- Joins the two hip drives of a worn hip exoskeleton behind the wearer's back, and carries the parts in the middle of the band.
- Datum: midway between the hip axes; x forward, y left, z up. All screws lie at z 64.5 mm.
- Hip brackets: outer faces at y ±190.42; M4 screws at x −53, −42 and −31.
- Centre plate: rear face at x −120.42; M4 screws at y ±8, M3 belt screws at y ±18.
- Circuit board behind: M3 screws at y ±25. Rear-cover screws, 2.9 mm, pass at y ±44.
- Battery bays, 92.6 × 23.1 mm in plan, are centred at x −135, y ±97 and turned 9° to follow the back. Pass in front of them.
- Load: 12 N m about y at each hip, in opposite directions.
- Mass counts, as it is worn for hours. 2,000 a year.

Opposed hip torques twist the part across the back, so it needs a closed section. I use a 9.6 × 26 mm extrusion with 1.2 mm walls: 12,000 / (2 × 208 × 1.2) = 24 MPa in shear. A plain tube of that outline and wall, slit open, would see about 379 MPa.

A wall of 1.2 mm holds fewer than two M4 threads. The section therefore has a solid web 6 mm high at mid-height, with a hollow cell above and below. Every screw lies on that line: eight M4 holes, four M3 and two plain 3.4 mm holes.

One length runs from hip to hip with no joint to work loose. Six bends, all of 40 mm radius, lead it round, with a 68 mm straight in front of each battery. 6063 is bent soft and then aged to T6. The holes are drilled after bending, in a jig that sets both ends to each other.

CAD program (FreeCAD, mm):

```python
"""Waist rod. One piece from hip to hip."""

import FreeCAD as App
import Part
from FreeCAD import Vector
from math import cos, radians, sin

RIGHT, LEFT = -1, 1
SIDES = (RIGHT, LEFT)


def sind(angle):
    return sin(radians(angle))


def cosd(angle):
    return cos(radians(angle))


def polar(radius, angle):
    return radius * cosd(angle), radius * sind(angle)


class Trail:
    """A run of straights and arcs in plan. A leg is a length or (radius, degrees); turns count to the left."""

    def __init__(self, start, heading, *legs):
        self.legs, point = [], Vector(*start)
        for leg in legs:
            radius, turn = leg if isinstance(leg, tuple) else (0, 0)
            chord = 2 * radius * sind(turn / 2) if turn else leg
            self.legs.append((point, heading, chord, radius, turn))
            point = point + Vector(*polar(chord, heading + turn / 2))
            heading += turn
        self.end = point

    def sweep(self, section, z):
        """The solid that a section leaves along the trail: its x to the left, its y up."""
        parts = []
        for point, heading, run, radius, turn in self.legs:
            origin = point + Vector(0, 0, z)
            face = section.copy()
            face.Placement = App.Placement(
                origin, App.Rotation(Vector(0, 0, 1), heading + 90) * App.Rotation(Vector(1, 0, 0), 90))
            if turn:
                centre = origin + Vector(*polar(radius, heading + 90))
                parts.append(face.revolve(centre, Vector(0, 0, 1), turn))
            else:
                parts.append(face.extrude(Vector(*polar(run, heading))))
        return parts[0].multiFuse(parts[1:]).removeSplitter()


LINER_T = 2
BAND_REAR, BAND_Y, BAND_T = -158, 228, 43
BACK_TURN = 21
RIM = BAND_T - LINER_T
FRAME_SCREW_Y = 44
BATTERY_TURN = 9
PLATE_T, ROD_T, ROD_H, ROD_Z = 3.42, 9.6, 26, 64.5
ROD_WALL, ROD_WEB, ROD_CORNER = 1.2, 6, 1.2  # a closed section carries the hips' opposed torques; its web takes the threads
PLATE_X = BAND_REAR + RIM            # front face of the centre plate
BRACKET_Y = BAND_Y - RIM             # inner face of the hip bracket
ROD_X, ROD_Y = PLATE_X - PLATE_T - ROD_T / 2, BRACKET_Y + PLATE_T + ROD_T / 2
ROD_R, ROD_BACK, ROD_BAY, ROD_END_X = 40, 47, 68, -26.5   # it runs straight along each battery
ROD_KINKS = Trail((ROD_X, 0), -90, ROD_BACK, (ROD_R, BATTERY_TURN), ROD_BAY, (ROD_R, BACK_TURN - BATTERY_TURN))
ROD_KNEE = ROD_KINKS.end
ROD_RUN = (ROD_Y + ROD_KNEE.y - ROD_R * (1 - sind(BACK_TURN))) / cosd(BACK_TURN)
ROD_SIDE = ((ROD_R, BATTERY_TURN), ROD_BAY, (ROD_R, BACK_TURN - BATTERY_TURN), ROD_RUN, (ROD_R, 90 - BACK_TURN),
            ROD_END_X - ROD_KNEE.x - ROD_RUN * sind(BACK_TURN) - ROD_R * cosd(BACK_TURN))
ROD_LEGS = (*ROD_SIDE[::-1], 2 * ROD_BACK, *ROD_SIDE)
ROD = Trail((ROD_END_X, ROD_Y), 180, *ROD_LEGS)   # left hip to right
ROD_PLATE_SCREW, ROD_BRACKET_SCREWS = 8, (-53, -42, -31)
BELT_SCREWS = [(y, z) for z in (ROD_Z, 92) for y in (-18, 18)]   # the lower pair goes into the rod
MAIN_Z = 75
ROD_HOLES = [(way * 25, ROD_Z - MAIN_Z) for way in SIDES]
CLEARANCE = {2.5: 2.9, 3: 3.4, 4: 4.5}


def rounded_rectangle(width, height, radius, y=0):
    dx, dy = width / 2 - radius, height / 2 - radius
    corners = [Part.makeCircle(radius, Vector(cx, y + cy, 0), Vector(0, 0, 1), angle, angle + 90)
               for cx, cy, angle in ((dx, dy, 0), (-dx, dy, 90), (-dx, -dy, 180), (dx, -dy, 270))]
    edges = []
    for corner, following in zip(corners, corners[1:] + corners[:1]):
        edges += [corner, Part.makeLine(corner.Vertexes[-1].Point, following.Vertexes[0].Point)]
    return Part.Face(Part.Wire(edges))


def rod_section():
    cell = (ROD_H - ROD_WEB) / 2 - ROD_WALL
    cells = [rounded_rectangle(ROD_T - 2 * ROD_WALL, cell, ROD_CORNER, way * (ROD_WEB + cell) / 2) for way in (-1, 1)]
    return rounded_rectangle(ROD_T, ROD_H, ROD_CORNER).cut(cells).Faces[0]


ROD_M4, ROD_M3, ROD_PLAIN = (
    [(Vector(ROD_X - ROD_T, side * y, ROD_Z), Vector(1, 0, 0)) for side in SIDES for y in ys]
    for ys in ([ROD_PLATE_SCREW], [BELT_SCREWS[0][0], ROD_HOLES[0][0]], [FRAME_SCREW_Y]))
ROD_M4 += [(Vector(x, side * (ROD_Y - ROD_T), ROD_Z), Vector(0, side, 0)) for side in SIDES for x in ROD_BRACKET_SCREWS]

rod = ROD.sweep(rod_section(), ROD_Z)
holes = [Part.makeCylinder(d / 2, 2 * ROD_T, start, direction)
         for screws, d in ((ROD_M4, 4), (ROD_M3, 3), (ROD_PLAIN, CLEARANCE[3]))
         for start, direction in screws]
rod = rod.cut(holes)

result = rod
Part.show(result)
```
